- Closes the front of a bench machine's base, and its sides as far back as y 65. It hides the works and keeps spills out.
- Datum: x and y from the outline's front left corner, z from the floor pan's underside.
- Outline 1153 wide, front corners R15.
- The deck's edge lies 2.5 inside the outline, from z 122 to 130. It carries foam 1.5 thick that should be squeezed to 1.
- The floor pan, 2 thick, has its edge 3.5 inside the outline, with M4 nuts at y 12, x 66.5, 406.5, 746.5 and 1086.5, reached from below.
- The rear skirt begins at y 66.
- An M4 earth stud stands in the left side at y 40, z 67.
- Hands touch the edges. The bench is 18 below the pan.
- 40 a year.

This is a long, visible wall that needs a clean outside and a hidden fastening. I cut it from steel sheet by laser, bend it and powder-coat it white. The inner face is masked 10 mm across round the earth stud, because the earth lug and its toothed washer need bare metal.

The sheet thickness follows from the seal: 2.5 mm to the deck's edge less 1 mm of squeezed foam leaves 1.5 mm.

The flange's bend is closed past square, to 88 degrees, because a square one wouldn't hold that squeeze. The wall is held only at its flange, 124 mm below the foam. A strip 5 mm high, squeezed by a third, presses with about 40 kPa, or 0.2 N per mm of length; that bends the upper edge out by 2 mm, so a square bend leaves only about 0.1 mm of the 0.5 mm squeeze. At 88 degrees the flange's inner edge stands 0.6 mm high until the four screws pull it flat against the pan, and the free upper edge then leans in by 4.3 mm.

Foam and sheet share these 4.3 mm and the 0.5 mm, 4.8 mm in all, by their give under 0.2 N per mm. The foam gives 0.5 mm; the sheet gives 4 mm, if flange and pan give as much again as the wall. The squeeze is then 4.8 x 0.5 / 4.5 = 0.5 mm. If flange and pan gave three times as much as the wall, 4.8 x 0.5 / 8.5 = 0.3 mm would be left. If they gave nothing, the upper edge would move in by 0.5 mm, so the sides stay clear of the rear skirt, 1 mm behind them.

A 20 mm flange turns in under the pan, so no screw shows from the front. It also stiffens the lower edge of a wall over a metre long. It stops 22 mm from each end, 7 mm before the R15 corner begins, because a flange can't follow that bend. It is bent first, and the corners are rolled afterwards.

The upper edge ends at z 128, 2 mm below the deck's surface, so that nothing catches on it. The cut edges that a hand meets are broken 0.3 mm; the piece is large, so this is brushed on while the blank is flat.

The model, in build123d:

```python
"""Front skirt, drawn as it is bent; its screws pull the flange flat against the floor pan. Its z counts from the flange's lowest line, 1.5 below the floor pan's underside; SKIRT_Z and FRONT_EARTH_AT count z from the bench."""

from build123d import *

LEFT = (-1, 0, 0)
REAR = (0, 1, 0)
DOWN = (0, 0, -1)
HANG = (Align.CENTER, Align.CENTER, Align.MAX)
CLEAR = {3: 3.4, 4: 4.5, 5: 5.5, 6: 6.6, 8: 9}
SHEET, BEND_R = 1.5, 1.5  # thickness, and the inner radius of the flange's bend
EDGE_BREAK = 0.3  # on the cut edges that a hand meets; brushed on while the blank is flat


def grid(xs, ys, zs):
    """Every point with one of these x, y and z; each is a number or several."""
    xs, ys, zs = ([v] if isinstance(v, (int, float)) else v for v in (xs, ys, zs))
    return [(x, y, z) for x in xs for y in ys for z in zs]


def row(count, pitch, middle=0):
    return [middle + (k - (count - 1) / 2) * pitch for k in range(count)]


def at(origin, points):
    """Points of a piece, seen from where its origin lies."""
    return [tuple(o + v for o, v in zip(origin, p)) for p in points]


LENGTH = 1153
CORNER_R = 15
FOOT_H = 18
SKIRT_Z = FOOT_H - SHEET
SKIRT_H = 129.5
SKIRT_SEAM = 65
SKIRT_FLANGE, SKIRT_EDGE = 20, 12
FLANGE_RISE = 0.0349  # for each mm inward: the bend is closed to 88 degrees, so that the wall presses on the deck's seal
FRONT_SKIRT_SCREWS = grid(row(4, 340, LENGTH / 2), SKIRT_EDGE, 0)
FRONT_EARTH_AT = (0, 40, 85)


def facing(way, points):
    """Places on a face that looks this way."""
    return [Location(Plane(origin=p, z_dir=way)) for p in points]


def drill(way, points, d, depth):
    with Locations(*facing(way, points)):
        Cylinder(d / 2, depth, align=HANG, mode=Mode.SUBTRACT)


def profile(corners, mode=Mode.ADD):
    """An outline from corners (u, v) or (u, v, radius)."""
    with BuildSketch(mode=Mode.PRIVATE) as shape:
        points = [c[:2] for c in corners]
        area = sum(a[0] * b[1] - b[0] * a[1] for a, b in zip(points, points[1:] + points[:1]))
        Polygon(*(points if area > 0 else points[::-1]), align=None)
        for u, v, *radius in corners:
            if radius and radius[0]:
                fillet(shape.vertices().sort_by_distance((u, v, 0))[0], radius[0])
    add(shape.sketch, mode=mode)


def inward(points, t):
    """The same line of straights, t further to its left."""
    ways = [(Vector(*b) - Vector(*a)).normalized() for a, b in zip(points, points[1:])]
    lefts = [Vector(-w.Y, w.X) for w in ways]
    moved = [Vector(*p) + (a + b) * (t / (1 + a.dot(b))) for p, a, b in zip(points, lefts[:1] + lefts, lefts + lefts[-1:])]
    return [(p.X, p.Y) for p in moved]


def bent(points, t=SHEET, r=BEND_R):
    """The section of a sheet that is bent to the left at each inner point; the points lie on its outside."""
    radii = [0] + [1] * (len(points) - 2) + [0]
    profile([(*p, (r + t) * k) for p, k in zip(points, radii)] + [(*p, r * k) for p, k in zip(inward(points, t), radii)][::-1])


def flange(start, end, inside, height, wings=(0, 0), rise=0):
    """Bends a flange up from the sheet's edge between start and end, on its outer face. The sheet lies to the left, seen from inside; wings widen the flange past the bend. A rise for each mm closes the bend past square, on a flange without wings."""
    along, up, outer = Vector(end) - Vector(start), Vector(inside), BEND_R + SHEET
    plane = Plane(origin=start, x_dir=along.normalized().cross(up), z_dir=-along)
    corner = outer * (rise + (1 + rise ** 2) ** 0.5)  # so that the bend begins at the sheet's edge, whatever its angle
    with BuildSketch(plane) as section:
        bent([(-0.5, 0), (corner, 0), (corner - rise * height, height)])
    extrude(section.sketch, amount=along.length, dir=along.normalized())
    for side, wing, shift in ((1, wings[0], 0), (-1, wings[1], -along.length)):
        if wing:
            with BuildSketch(plane.offset(shift)) as leg:
                profile([(BEND_R, outer), (outer, outer), (outer, height), (BEND_R, height)])
            extrude(leg.sketch, amount=wing, dir=plane.z_dir * side)


def cut_edges(sheet):
    """The square edges round both faces of a folded sheet, without those of round holes."""
    sides = {}
    for face in sheet.faces():
        for edge in face.edges():
            sides.setdefault(edge, []).append(face.normal_at(edge @ 0.5))
    return ShapeList(edge for edge, normals in sides.items() if abs(normals[0].dot(normals[-1])) < 0.5 and not edge.is_closed and abs(edge.length - SHEET) > 0.01)


def skirt(outline, flanges, screws):
    """A wall round the outline, with flanges that reach under the floor pan."""
    foot = BEND_R + SHEET
    with BuildSketch(Plane.XY.offset(foot)) as plan:
        bent(outline, r=CORNER_R - SHEET)
    extrude(plan.sketch, amount=SKIRT_H - foot)
    for start, end, inside in flanges:
        flange((*start, foot), (*end, foot), inside, SKIRT_FLANGE, rise=FLANGE_RISE)
    drill((0, FLANGE_RISE, -1), screws, CLEAR[4], foot)  # square to the flange


edge_break = EDGE_BREAK

with BuildPart() as front:
    skirt([(0, SKIRT_SEAM), (0, 0), (LENGTH, 0), (LENGTH, SKIRT_SEAM)], [((LENGTH - 22, 0), (22, 0), REAR)], FRONT_SKIRT_SCREWS)
    drill(LEFT, at((0, 0, -SKIRT_Z), [FRONT_EARTH_AT]), 4, SHEET)
    if edge_break:
        chamfer(cut_edges(front), edge_break)

result = front.part
```
